- Second barrier between an earthed metal plate and the soldered side of a live board, at up to 368 V. Warm air; 20,000 a year.
- Datum: plate centre, mm, (x, y).
- Board outline to cover: (-50,-59) (-39,-59) (-39,-70) (-26,-70) (-26,-59) (-10,-59) (-10,-70) (39,-70) (39,-59) (50,-59) (50,59) (39,59) (39,70) (-3,70) (-3,56.5) (-41,56.5) (-41,59) (-50,59).
- The board's pins end 5.6 above the plate. The live legs of two parts lie lower: the rectifier's four, at x 4.5, 12, 19.5 and 29.5, are 2.65 above the plate and reach out to y 27.7; the module's are 2.7 above it and reach 2.3 past its long sides.
- Hexagon standoffs, 5 across flats, with M3 studs into the plate: (±46, ±55), (1, ±66).
- Parts that must touch the plate: module 22 × 44.4 at (-9.8, -24); rectifier 30 × 20 at (17, 13); sensor lug, 5.6 across, at (-18, -54), with its lead toward -y.
- Eight 5 mm air holes in the plate, to stay open: x 9 and 18, y 29.5 to 49, pitch 6.5.

This is a flat shape with openings, so it is die cut from sheet. Polycarbonate V0 insulates, resists flame and stays stiff enough to lie flat. At 0.5 mm it takes little of the 5.6 mm under the pins, and it leaves 2.15 mm of air under the rectifier's legs.

The outline follows the board. Holes of 3.4 mm pass the studs, and the standoffs trap the sheet, so it needs no adhesive.

Module and rectifier get openings 0.5 mm larger on each side, so that they can't land on an edge and lose contact with the plate. This gap leaves a miss that the sheet can't close: where the legs leave the two bodies, each crosses 0.5 mm of bare plate with no second barrier. So the board's designer is asked for a bead of silicone over the legs there, from the body to 2 mm out, before the board is fitted. At most 1 mm thick under the legs, it stays 1.65 mm clear of the plate. The sensor's opening runs out through the lower edge, which lets its lead leave flat. One window of 14 × 24.5 mm serves all eight air holes, because separate holes would leave webs of only 1.5 mm. Two live legs of the rectifier, at x 12 and 19.5, reach 0.7 mm past its lower edge at y 27 and stand over bare plate. A higher edge would cover part of the lowest air holes, so the board's designer is asked to run the silicone on along these two legs, over the full 4.7 mm from the body and round their ends, no thicker than on the others. The webs between the large openings are 3.3 mm or more, and corners are rounded by 1 mm for the die.

The part in CadQuery (millimetres):

```python
"""Insulating sheet."""

import cadquery as cq

FIN_PITCH = 9
BLEEDS, BLEED_D = [(FIN_PITCH * k, 49 - 6.5 * row) for k in (1, 2) for row in range(4)], 5  # air holes in the plate
SENSOR_AT = (-18, -54)
SENSOR_L = 11
SHEET_T = 0.5
POWER_OUTLINE = [(-50, -59), (-39, -59), (-39, -70), (-26, -70), (-26, -59), (-10, -59), (-10, -70), (39, -70), (39, -59), (50, -59),
                 (50, 59), (39, 59), (39, 70), (-3, 70), (-3, 56.5), (-41, 56.5), (-41, 59), (-50, 59)]
POWER_SCREWS = [(x, t * y) for x, y in ((-46, 55), (1, 66), (46, 55)) for t in (-1, 1)]  # studs of the standoffs
MODULE_AT = (-9.8, -24)
MODULE = (22, 44.4, 5.4)
BRIDGE_AT = (17, 13)
BRIDGE = (30, 20, 4.6)

(x, y), (left, top), (right, low) = SENSOR_AT, BLEEDS[0], BLEEDS[-1]

sheet = (
    cq.Workplane("XY")
    .polyline(POWER_OUTLINE).close()
    .extrude(SHEET_T)
    .moveTo(*MODULE_AT).rect(MODULE[0] + 1, MODULE[1] + 1)
    .moveTo(*BRIDGE_AT).rect(BRIDGE[0] + 1, BRIDGE[1] + 1)
    .moveTo(x, y + (4 - SENSOR_L) / 2).rect(8, SENSOR_L + 4)
    .moveTo((left + right) / 2, (low + top) / 2).rect(right - left + BLEED_D, top - low + BLEED_D)
    .cutThruAll()
    .edges("|Z").fillet(1)
    .pushPoints(POWER_SCREWS).circle(3.4 / 2)
    .cutThruAll()
)

result = sheet
```
